Busbars must stay visible behind this piece, safe from a 5 J blow and sealed to IP65. It closes a 320 x 640 mm box. Heights are from the wall.

- Four posts, tops at 128 mm, 295 x 615 mm apart.
- Foam 4.7 mm wide and 6.5 mm high, crown at 129 mm, runs 5 mm inside the outline, cuts 38 mm off each corner and steps in 10 mm over each long side's middle 66 mm. Squeeze it 25 to 40%; at mid-side, the parts bow 0.5 to 1.4 mm apart.
- Screws: head 19 mm across, 24 mm long, underside at 155 mm; neck 10.8 mm; thread 14 x 3 mm. Undone, they must stay in the cover. A sealing wire crosses the head at 168 mm.
- Keep free up to 164 mm; stay below 200 mm.

-25 to 40 °C, 960 °C glow wire; 6,000 a year.

Clear, tough in frost and flame-retardant: polycarbonate, injection moulded in a polished tool. The tray has a 3.5 mm front and 3 mm sides with 2.5° draft. Its front is at 179 mm, level with the screw heads, and its inside at 175.5 mm.

An inner wall follows the foam's line and ends in a tongue 1.2 mm wide. The rim beside it is relieved, so only the tongue presses. It sinks 1.8 mm at the posts and is cambered by 1.3 mm along the long sides. After bowing, 1.7 to 2.6 mm remains at mid-side, 26 to 40%.

Four corner tubes land on the posts as hard stops, so over-tightening cannot crush the foam. Each tube has a cup with 0.6 mm of float round the head. The hole in its 4 mm floor is threaded; once wound through, the screw cannot drop out. Slots in the cups' outer walls, made by two small slides, admit the sealing wire.

CAD program (build123d, mm):

```python
"""Cover."""

from math import sqrt
from build123d import *

DRAFT = 0.5
MODULE, DEPTH = 320, 179
HALF = MODULE / 2
BASE_H = 128
POST_IN = 12.5
THREAD_D = 14
SEAL_IN, SEAL_STEP, SEAL_CUT, SEAL_R = 5, 10, 48, 6
SEAL_W, SEAL_H, SEAL_FLOOR = 5, 6.5, 122.5
SEAL_SQUEEZE = 1.8  # at the screws
COVER_FRONT, COVER_WALL, COVER_DRAFT, COVER_EDGE_R = 3.5, 3, 2.5, 1.5
COVER_POCKET_R = 0.5  # small, as walls that meet at 45 degrees would form a lump
LENS_D, LENS_H = 11, 0.5
BEAD_IN, BEAD_H = 1, 5
TUBE_D = 23.5
TUBE_BORE, TUBE_FLOOR, SEAL_WALL = 16, 4, 2.8
TONGUE_W, TONGUE_ROOT, TONGUE_CAMBER = 1.2, 129.5, 1.3
HEAD_D = 19
HEAD_L = 24
HEAD_PLAY = 1.2
WIRE_HOLE, WIRE_HOLE_Z, WIRE_SLOT_W, WIRE_SLOT_IN = 5, 13, 3.4, 4.8
HEAD_SEAT = DEPTH - HEAD_L
QUARTERS = [(1, 1), (-1, 1), (-1, -1), (1, -1)]
POSTS = [(sx * (HALF - POST_IN), sy * (MODULE - POST_IN)) for sx, sy in QUARTERS]


def drafted(sketch, amount, angle=DRAFT, mode=Mode.ADD):
    """Extrudes a sketch with draft: it narrows away from its plane."""
    prisms = []
    for face, prism in zip(sketch.sketch.faces(), extrude(amount=amount, mode=Mode.PRIVATE).solids()):
        way = face.normal_at() * amount
        sides = [side for side in prism.faces() if abs(side.normal_at().dot(way.normalized())) < 0.5]
        prisms.append(prism.draft(sides, Plane(face.center(), z_dir=way), angle))
    add(prisms, mode=mode)


def pocket(sketch, amount, angle=DRAFT):
    drafted(sketch, amount, angle, Mode.SUBTRACT)


def core_edges(core):
    """The edges of a core, standing on its root, that form inside corners in the piece."""
    return [edge for edge in core.edges() - core.edges().group_by(Axis.Z)[0] if not edge.is_interior]


def level(z):
    return Plane.XY.offset(z)


def inset_box(inset):
    return MODULE - 2 * inset, 2 * MODULE - 2 * inset


def quartered(points):
    """An anticlockwise polygon, mirrored into all four quarters of the box."""
    with BuildSketch() as sketch:
        for sx, sy in QUARTERS:
            Polygon(*[(sx * x, sy * y) for x, y in points][::sx * sy], align=None)
    return sketch.sketch


def corner_cut(inset):
    """Where an outline parallel to the seal leaves the wall, counted from a module's edge."""
    return SEAL_CUT + (inset - SEAL_IN) * sqrt(2) - inset


def rim_outline(inset):
    x, cut = HALF - inset, corner_cut(inset)
    return quartered([(0, 0), (x - SEAL_STEP, 0), (x - SEAL_STEP, cut - SEAL_STEP), (x, cut),
                      (x, MODULE - cut), (HALF - cut, MODULE - inset), (0, MODULE - inset)])


def seal_outline(out):
    """All that lies inside the seal's line, grown outward."""
    with BuildSketch() as sketch:
        add(rim_outline(SEAL_IN))
        fillet(sketch.vertices(), SEAL_R)
        offset(amount=out)
    return sketch.sketch


def seal_band(out, width):
    with BuildSketch() as sketch:
        add(seal_outline(out))
        add(seal_outline(out - width), mode=Mode.SUBTRACT)
    return sketch.sketch


def gate_dome(diameter, height):
    with BuildPart() as dome:
        with BuildSketch(Plane.XZ):
            with BuildLine():
                TangentArc((0, height), (diameter / 2, 0), tangent=(1, 0))
                Polyline((diameter / 2, 0), (0, 0), (0, height))
            make_face()
        revolve(axis=Axis.Z)
    return dome.part


def cover_tray(inset, top):
    with BuildPart() as tray:
        with BuildSketch(level(BASE_H)) as outline:
            RectangleRounded(*inset_box(inset), POST_IN - inset)
        drafted(outline, top - BASE_H, COVER_DRAFT)
        fillet(tray.edges().group_by(Axis.Z)[-1], COVER_EDGE_R)
    return tray.part


def gasket_relief():
    """The cover's rim stands clear of the gasket's crown, so that only the tongue presses it."""
    with BuildPart() as relief:
        with BuildSketch(level(BASE_H)):
            add(seal_band(SEAL_W / 2, SEAL_W))
        extrude(amount=TONGUE_ROOT - BASE_H)
    return relief.part


def cover_tongue():
    """The rib that presses the gasket: cambered along the long sides, where cover and base bow apart between the screws."""
    edge, end = SEAL_FLOOR + SEAL_H - SEAL_SQUEEZE, MODULE - SEAL_CUT
    with BuildPart() as tongue:
        with BuildSketch(level(TONGUE_ROOT)) as outline:
            add(seal_band(TONGUE_W / 2, TONGUE_W))
        drafted(outline, -SEAL_H)
        with BuildSketch(Plane.YZ):
            with BuildLine():
                ThreePointArc((-end, edge), (0, edge - TONGUE_CAMBER), (end, edge))
                Polyline((end, edge), (MODULE, edge), (MODULE, DEPTH), (-MODULE, DEPTH), (-MODULE, edge), (-end, edge))
            make_face()
        extrude(amount=HALF, both=True, mode=Mode.INTERSECT)
    return tongue.part


def wire_slots(side, length):
    """A sealing wire goes through a cup's outer wall and the screw's eye, and comes out of the cross recess."""
    with BuildPart() as slots:
        with BuildSketch(Plane.XZ.offset(side * (POST_IN - MODULE))):
            with Locations((0, HEAD_SEAT + WIRE_HOLE_Z)), GridLocations(MODULE - 2 * WIRE_SLOT_IN, 0, 2, 1):
                SlotOverall(WIRE_HOLE, WIRE_SLOT_W, rotation=90)
        extrude(amount=-side * length)
    return slots.part


ceiling, inside = DEPTH - COVER_FRONT, SEAL_IN + COVER_WALL / 2
with BuildPart() as cover:
    # Tray, with a bead and four screw tubes that land on the base's rim and posts
    add(cover_tray(SEAL_IN - COVER_WALL / 2, DEPTH))
    with BuildSketch(level(BASE_H)) as bead:
        RectangleRounded(*inset_box(BEAD_IN), POST_IN)
    drafted(bead, BEAD_H, COVER_DRAFT)
    with BuildSketch(level(DEPTH)) as tubes:
        with Locations(*POSTS):
            Circle(TUBE_D / 2)
    drafted(tubes, BASE_H - DEPTH, -DRAFT)

    # The sealing wall parts the room from the pockets at corners and mid-walls, and ends in a tongue
    with BuildPart(mode=Mode.SUBTRACT) as rooms:
        with BuildSketch(level(BASE_H)) as outline:
            RectangleRounded(*inset_box(inside), POST_IN - inside)
        drafted(outline, ceiling - BASE_H, COVER_DRAFT)
        with BuildSketch(level(BASE_H)) as wall:
            add(seal_band(SEAL_WALL / 2, SEAL_WALL))
        pocket(wall, ceiling - BASE_H, -DRAFT)
        fillet(rooms.solids().sort_by(SortBy.VOLUME)[-1].edges().group_by(Axis.Z)[-1], COVER_EDGE_R)
        fillet([edge for core in rooms.solids().sort_by(SortBy.VOLUME)[:-1] for edge in core_edges(core)], COVER_POCKET_R)
        with BuildSketch(level(ceiling)) as tube_backs:
            with Locations(*POSTS):
                Circle(TUBE_D / 2)
        pocket(tube_backs, BASE_H - ceiling)
    add(gasket_relief(), mode=Mode.SUBTRACT)
    add(cover_tongue())
    with Locations((0, 0, ceiling)):
        add(gate_dome(LENS_D, LENS_H), rotation=(180, 0, 0))

    # Cups for the heads: the hole in each floor is threaded, which keeps the screw captive
    with BuildSketch(level(HEAD_SEAT)) as cups:
        with Locations(*POSTS):
            Circle((HEAD_D + HEAD_PLAY) / 2)
    pocket(cups, HEAD_L, -DRAFT)
    with BuildSketch(level(BASE_H)) as bores:
        with Locations(*POSTS):
            Circle(TUBE_BORE / 2)
    pocket(bores, HEAD_SEAT - TUBE_FLOOR - BASE_H)
    with Locations(level(HEAD_SEAT)), Locations(*POSTS):
        Hole(THREAD_D / 2)
    add([wire_slots(side, POST_IN) for side in (-1, 1)], mode=Mode.SUBTRACT)

result = cover.part
```
